When our tracked clearing machine pushes through scrub, branches catch behind the front edge of a side armour panel and could peel it outward. We need a small guard just inboard of that edge, one on each side of the machine and 20 a year. It mounts on a flat, upright steel plate that faces forward. Take that plate's outer edge as datum: the panel's front edge stands about 1 to 9 mm outboard of it and 6 mm ahead of the plate's face. The plate reaches 229 inboard and is 197 high. Allow for a sapling pressing sideways with 10 kN on the guard's tip. It gets wet, muddy and knocked about.

Branches have to meet something solid before they reach the panel's edge, which stands 6 mm proud. A fin that stands 35 proud puts its tip 29 ahead of that edge. I make it of 20 mm S355 plate, set on edge and welded to the upright plate.

It is 130 high, which fits on the 197 plate with room for the weld at both ends. With 10 kN sideways at the tip, the root sees 10,000 x 35 = 350,000 Nmm; its section modulus is 130 x 20² / 6 = 8667 mm³, so the stress is 40 MPa.

The two front corners are rounded 15, so that stems slide off.

The part in build123d (millimetres):

```python
"""Pod bumper, drawn lying on its side: -x points forward and y up, and the welded edge is at x = 0.
The origin sits on the upright plate's face, 19 inboard of its outer edge and 70 above its lower edge."""

from functools import cache
from build123d import *

S355 = "structural steel S355"
WHITE = "#e9ebef paint"
POD_BUMPER = (35, 130)
POD_BUMPER_T = 20
PIECES = {}


def listed(entry):
    def enter(make):
        PIECES[make.__name__[5:].replace("_", " ").capitalize()] = entry(make.__name__[5:])
        return cache(make)
    return enter


def made(material, finish, **more):
    """Enters a piece in the parts list as made in the shop."""
    return listed(lambda folder: {"folder": folder, "material": material, "finish": finish, **more})


def outline(corners):
    """A closed sketch; a corner (x, y, r) is rounded."""
    points = [c[:2] for c in corners]
    clockwise = sum((b[0] - a[0]) * (b[1] + a[1]) for a, b in zip(points, points[1:] + points[:1])) > 0
    with BuildSketch() as sketch:
        Polygon(*(points[::-1] if clockwise else points), align=None)
        for x, y, r in (c for c in corners if c[2:] and c[2]):
            fillet(sketch.vertices().sort_by_distance((x, y, 0))[0], r)
    return sketch.sketch


def plate(t, corners, plane=Plane.XY, mode=Mode.ADD):
    """Extrudes an outline to thickness t, half to each side of the plane."""
    extrude(plane.offset(-t / 2) * outline(corners), t, dir=plane.z_dir, mode=mode)


@made(S355, WHITE)
def make_pod_bumper():  # keeps brush off the pod panel's front edge
    proud, half = POD_BUMPER[0], POD_BUMPER[1] / 2
    with BuildPart() as p:
        plate(POD_BUMPER_T, [(0, -half), (0, half), (-proud, half, 15), (-proud, -half, 15)])
    return p.part


result = make_pod_bumper()
```
